A 130 kg driverless sweeper needs this main horizontal frame member, 300 a year. With x from the centreline, y rearward from the machine's front and z from the floor, its top lies at z 254. Side plates 4 mm thick stand under it with inner faces at x ±250; behind y 540 they rise past it. A 60 × 40 mast passes through at y 258 to 298, and a castor carrier with outer faces at x ±76 brings up about 700 N at y 420. Four bumper guides run rearward through y 147, at x ±125, z 190 and x ±45, z 160, and push with 115 N together. The body fixes at x ±231, y 335, 420 and 505, side skirts at x ±284, y 330 and 590. Brush motors 52 mm across rise at x ±208, y 198 and must stay clear. Lift actuators pass through on the centreline at y 202 to 250 and 310 to 412, and a gate's tongue, 60 wide and 3 thick, at y 468 to 471. Two ribs 4 mm thick stand under the deck with inner faces at x ±28, and electrical units stand on top.

Everything meets here, so one piece should set all the positions. I laser-cut it from 5 mm S235 and bend the front down at y 147; that flange takes the four bumper guides without a separate bracket. Five millimetres gives an M5 thread six turns, so the body and most units screw straight into the deck.

The front part is only 320 mm wide up to y 280. Its edge at x 160 leaves 22 mm to the brush motors. Behind them the deck widens to 592 mm to carry the outer skirts, whose countersunk screws lie flush.

Slots with 0.2 mm of play take tabs from side plates, ribs and castor carrier, so the frame locates itself for welding. The mast gets a fitted opening, and the actuators get long ones because they swing. The coating goes on after welding, with the threads masked.

The part in FreeCAD (millimetres):

```python
"""Deck."""

import math

import FreeCAD as App
import Part
from FreeCAD import Vector

X, Y, Z = Vector(1, 0, 0), Vector(0, 1, 0), Vector(0, 0, 1)
SIDES = (1, -1)
CLEAR = 5.5  # clearance holes for M5
TAB, TAB_PLAY = 30, 0.2  # the plates of each weldment locate each other by tabs and slots


def both(points):
    """The points, and the same ones on the other side of the robot."""
    return [*points, *[Vector(-p.x, p.y, p.z) for p in points]]


def outline(corners, r=0):
    """A polygon; each corner is (u, v), rounded by r, or (u, v, its own radius)."""
    bends = []
    for before, c, after in zip([corners[-1], *corners[:-1]], corners, [*corners[1:], corners[0]]):
        p = Vector(c[0], c[1], 0)
        radius = c[2] if len(c) > 2 else r
        if not radius:
            bends.append((p, None, p))
            continue
        a = (Vector(before[0], before[1], 0) - p).normalize()
        b = (Vector(after[0], after[1], 0) - p).normalize()
        half = a.getAngle(b) / 2
        reach = radius / math.tan(half)
        middle = p + (a + b).normalize() * (radius / math.sin(half) - radius)
        bends.append((p + a * reach, middle, p + b * reach))
    edges = []
    for (start, middle, end), following in zip(bends, [*bends[1:], bends[0]]):
        if middle is not None:
            edges.append(Part.Arc(start, middle, end).toShape())
        edges.append(Part.LineSegment(end, following[0]).toShape())
    return Part.Face(Part.Wire(edges))


def mirrored(half):
    """The corners of a symmetric outline from those of its +u half."""
    return [*half, *[(-c[0], *c[1:]) for c in half[::-1] if c[0]]]


def rectangle(u0, u1, v0, v1, r=0):
    return outline([(u0, v0), (u1, v0), (u1, v1), (u0, v1)], r)


def prism(view, face, start, end):
    """Extrudes an outline along the normal of a view."""
    solid = face.translated(Z * start).extrude(Z * (end - start))
    return solid.transformed(view.toMatrix())


def pierce(holes, into):
    """Holes of several sizes through one wall: [(points, diameter), ...]."""
    return [Part.makeCylinder(d / 2, DECK_T + 2, p - into, into) for points, d in holes for p in points]


def slot(u0, u1, v0, v1):
    """The opening that takes a tab."""
    return rectangle(min(u0, u1) - TAB_PLAY / 2, max(u0, u1) + TAB_PLAY / 2, min(v0, v1) - TAB_PLAY / 2, max(v0, v1) + TAB_PLAY / 2)


TOP_VIEW = App.Placement()
SIDE_VIEW = App.Placement(Vector(), App.Rotation(Vector(1, 1, 1), 120))  # outlines in (y, z), extruded along x
FRONT_VIEW = App.Placement(Vector(), App.Rotation(X, 90))  # outlines in (x, z), extruded along -y
DECK_Z, DECK_T, PLATE = 254, 5, 4  # top of the deck, its thickness, and the frame's other sheet
DECK_UNDER = DECK_Z - DECK_T
FRAME_X = 250  # inside of the side plates
BODY_BOLT_X, BODY_BOLT_Y = 231, (335, 420, 505)
BODY_BOLTS = both([Vector(BODY_BOLT_X, y, DECK_Z) for y in BODY_BOLT_Y])
CLAMP_SCREWS = both([Vector(BODY_BOLT_X, y, DECK_Z) for y in (378, 462)])  # their heads are the body's pilots in the deck
SKIRT_SCREWS = both([Vector(284, y, DECK_Z) for y in (330, 590)])  # screwed to the deck from above
ROCKER_X = 244.8
ROCKER_STOPS = both([Vector(ROCKER_X - PLATE / 2, 314, DECK_Z)])
MAST_X = 30
MAST_Y = (258, 298)
MAST_WALL = 2
CASTOR_BRACKET_T = 6
NOSE_Y = 147
GUIDES = [Vector(x, NOSE_Y, z) for x, z in ((-125, 190), (-45, 160), (45, 160), (125, 190))]  # as low as the brushes allow
BUMPER_SWITCHES = [Vector(x, NOSE_Y, 182) for x in (-85, 85)]
BUSH_SCREWS = [p + X * 15 for p in GUIDES]
SHEET = 4
TUNNEL_Y = 462
DECK_FRONT, DECK_END = 280, 539.5
RIB_X, CASTOR_LEG_X = MAST_X - MAST_WALL, 76
SIDE_TABS = (360, 480)
RIB_TAB = 440
CASTOR_TAB = 420
GATE_Y = TUNNEL_Y + SHEET + 2
GATE_T = 3
GATE_TONGUE = (30, 300)
GATE_BACK = GATE_Y + GATE_T
SLIDE_SCREWS = [Vector(s * 32, GATE_BACK + 39, DECK_Z) for s in SIDES]
BRACKET_SCREWS = both([Vector(60, 175, DECK_Z)])
ISOLATOR_SCREWS = [Vector(176, 375 + y, DECK_Z) for y in (-38, 38)]
SOCKET_SCREWS = [Vector(184 + x, 440, DECK_Z) for x in (-21, 21)]  # for a hand charger, behind the side door
GROMMETS, GROMMET_D = both([Vector(x, y, DECK_Z) for x, y in ((110, 335), (85, 215), (180, 495))]), 30
NOSE_GROMMET = Vector(0, NOSE_Y, 218)
DECK_WAYS = [rectangle(-20, 20, 202, 250, 8), rectangle(-22, 22, 310, 412, 8), rectangle(-GATE_TONGUE[0] - 3, GATE_TONGUE[0] + 3, GATE_Y - 2, GATE_BACK + 2, 2)]  # for the actuators and the gate
UNITS = {"Converter": (Vector(-62, 405, DECK_Z), 90, 60, 70),  # place, turn, width, depth
         "Safety controller": (Vector(-154, 403, DECK_Z), 0, 70, 90), "Speaker": (Vector(-170, 318, DECK_Z), 0, 44, 70),
         "Contactor": (Vector(62, 412, DECK_Z), 0, 26, 70), "Charge relay": (Vector(124, 412, DECK_Z), 0, 26, 70)}


def ears(w, d):
    return [Vector(x * (w / 2 + 7), y * (d / 2 - 10), 0) for x in SIDES for y in SIDES]


UNIT_SCREWS = [at + App.Rotation(Z, turn).multVec(ear) for at, turn, w, d in UNITS.values() for ear in ears(w, d)]
DECK_HOLES = [(BODY_BOLTS + BRACKET_SCREWS + ROCKER_STOPS, 5),
              (ISOLATOR_SCREWS + SOCKET_SCREWS + SLIDE_SCREWS + UNIT_SCREWS, 4),
              (SKIRT_SCREWS, CLEAR), (CLAMP_SCREWS, 7.5), (GROMMETS, GROMMET_D)]
NOSE_HOLES = [(BUSH_SCREWS, 4), ([NOSE_GROMMET], GROMMET_D), (GUIDES, 16), (BUMPER_SWITCHES, 12)]
SUNK_HEAD = 11.2  # ISO 10642 M5

wing = FRAME_X + PLATE + TAB_PLAY
tabs = [*[(FRAME_X, PLATE, y) for y in SIDE_TABS], (RIB_X, PLATE, RIB_TAB), (CASTOR_LEG_X, -CASTOR_BRACKET_T, CASTOR_TAB)]

# the bent nose, with an inside radius of one thickness
section = outline([(NOSE_Y + 14, DECK_Z), (NOSE_Y, DECK_Z, 2 * DECK_T), (NOSE_Y, 140),
                   (NOSE_Y + DECK_T, 140), (NOSE_Y + DECK_T, DECK_UNDER, DECK_T), (NOSE_Y + 14, DECK_UNDER)])
nose = prism(SIDE_VIEW, section, -160, 160)
nose = nose.common(prism(FRONT_VIEW, outline(mirrored([(66, 140, 6), (104, 172, 6), (160, 172, 6), (160, 260)])), -200, -100))

plate = prism(TOP_VIEW, outline(mirrored([(160, NOSE_Y + 12), (160, DECK_FRONT, 10), (268, DECK_FRONT, 4), (268, 300, 4), (296, 306, 6), (296, 604, 6), (wing, 612), (wing, DECK_END)])), DECK_UNDER, DECK_Z)
part = plate.fuse(nose).removeSplitter()

socket = rectangle(-MAST_X - TAB_PLAY, MAST_X + TAB_PLAY, MAST_Y[0], MAST_Y[1] + 2 * TAB_PLAY, 2 * MAST_WALL)
slots = [slot(s * x, s * (x + t), y - TAB / 2, y + TAB / 2) for x, t, y in tabs for s in SIDES]
part = part.cut([prism(TOP_VIEW, way, DECK_UNDER - 1, DECK_Z + 1) for way in (*DECK_WAYS, socket, *slots)])
part = part.cut(pierce(DECK_HOLES, -Z) + pierce(NOSE_HOLES, Y))

sink = (SUNK_HEAD - CLEAR) / 2
part = part.cut([Part.makeCone(CLEAR / 2, SUNK_HEAD / 2, sink, p - Z * sink, Z) for p in SKIRT_SCREWS])

result = part.removeSplitter()
Part.show(result)
```
